- Carries the drive of a robot's last axis along the forearm, with the tool's lines lying loose inside.
- It joins two turned steel end pieces whose butting faces stand 1,098.5 mm apart. Each can be given a spigot to suit.
- The way for the lines through the end pieces is 66 mm wide; this piece must not narrow it.
- Outside, it turns within another shaft whose narrowest bore is 98 mm.
- Torque: 720 N m lasting, 1,500 N m peak, both ways.
- Speed: under 100 rpm.
- Dry inside, at room temperature. Yearly need: 400.

Between a 66 mm way and a 98 mm bore there is room for a stock tube of 80 mm outside with a 4 mm wall. It leaves 72 mm inside, so a spigot fits at each end without narrowing the way, and 9 mm all round outside.

I take S355 precision tube, sawn square to 1,098.5 mm. It needs no machining, and it welds readily to the end pieces, whose seats are ground afterwards.

Strength is easy: 1,500 N m gives 43 MPa of shear at the surface. Twist is the real price of a slim shaft. At 720 N m the ends turn 0.4° against each other, which the controller can only partly allow for. A thicker wall would stiffen it but eat into the spigots' room, and the tube already weighs 8.2 kg out on the arm.

The model, in FreeCAD:

```python
"""Inner shaft tube."""

import FreeCAD as App
import Part
from FreeCAD import Vector

FOREARM_LENGTH = 1150  # to where axis 5 crosses axis 4
INNER_REAR, INNER_FRONT, INNER_END_LENGTH = -166.5, 58, 80  # the whole shaft's end faces, behind the elbow's axis and short of axis 5; the length of each end piece up to the face that the tube butts on, without its spigot
radius, wall = 40, 4
start = INNER_REAR + INNER_END_LENGTH
end = FOREARM_LENGTH - INNER_FRONT - INNER_END_LENGTH

outer = Part.makeCylinder(radius, end - start)
bore = Part.makeCylinder(radius - wall, end - start)

result = outer.cut(bore)
Part.show(result)
```
